Sand of 0.1 to 0.5 mm must not leak between a fuse's ceramic body and its end plates. Design the seal, one shape for both ends, 120,000 a year.

From the body's axis, front negative:
- Ceramic face: 71 mm square, cavity 54 x 53 mm with R18 corners, centred at +0.5 mm, edges bevelled 0.5 mm.
- Plate: 69.5 mm square, corners R6, held 0.42 mm off the ceramic by screws with 4 mm thread at ±26.5 mm both ways.
- A flag 8 mm wide slides through the front wall in a 9 x 2 mm channel centred at -31.8 mm.
- The upper plate has a 1.6 mm hole at -26.2 mm, partly over the cavity, for a 0.2 mm wire at -25.5 mm. Sand must not escape there either.

The seal need not hold gas. It sees a warm ceramic for 20 years and a short burst of about 0.1 MPa.

Grains of 0.1 mm set the task: the seal has to follow two hard faces without much screw force. Soft, uncalendered aramid paper does that and stands the warmth. At 0.5 mm thick it is squeezed 0.08 mm in the 0.42 mm gap.

One stroke of a steel-rule die cuts it. The outline follows the plate and the opening follows the cavity. That leaves just over 7 mm clamped at the sides. A 9 mm wide notch lets the flag slide and still leaves 3.8 mm clamped behind it.

The wire hole lies partly over the cavity, where a plain ring would leave it open. An 8 x 4 mm flap therefore reaches inward under it. It is pricked only as wide as the wire, and sand and gas press it against the plate. The screws pass through 5 mm holes.

The model, in build123d:

```python
"""Gasket. Soft, uncalendered paper, as cut; the corner screws squeeze it by 0.08 mm."""

from build123d import *

BODY_EDGE = 0.5
CAVITY_W, CAVITY_L, CAVITY_R = 54, 53, 18  # the front wall is thicker, for the channel
CHANNEL_W = 9
SCREW_PITCH = 53
PLATE_W = 69.5
PLATE_R = 6
CORNER_HOLE_D = 5
GASKET_T = 0.5
SEAL_LAND = 3.8
FLAP_W, FLAP_L = 8, 4
WIRE_D = 0.2
WIRE_Y = -25.5
CAVITY_Y = (CAVITY_W - CAVITY_L) / 2
WALL_Y = CAVITY_Y - CAVITY_L / 2
SEAL_Y = WALL_Y - BODY_EDGE - SEAL_LAND
CORNERS = [(i * SCREW_PITCH / 2, j * SCREW_PITCH / 2) for i in (-1, 1) for j in (-1, 1)]

with BuildPart() as gasket:
    with BuildSketch():
        RectangleRounded(PLATE_W, PLATE_W, PLATE_R)
        with Locations((0, CAVITY_Y)):
            RectangleRounded(CAVITY_W, CAVITY_L, CAVITY_R, mode=Mode.SUBTRACT)
        with Locations(CORNERS):
            Circle(CORNER_HOLE_D / 2, mode=Mode.SUBTRACT)
        with Locations((0, SEAL_Y)):  # notch for the flag
            Rectangle(CHANNEL_W, CHANNEL_W, align=(Align.CENTER, Align.MAX), mode=Mode.SUBTRACT)
        with Locations((0, WALL_Y)):  # flap that sand and gas press against the plate's wire hole
            Rectangle(FLAP_W, FLAP_L, align=(Align.CENTER, Align.MIN))
        with Locations((0, WIRE_Y)):  # pricked for the wire
            Circle(WIRE_D / 2, mode=Mode.SUBTRACT)
    extrude(amount=GASKET_T)

result = gasket.part
```
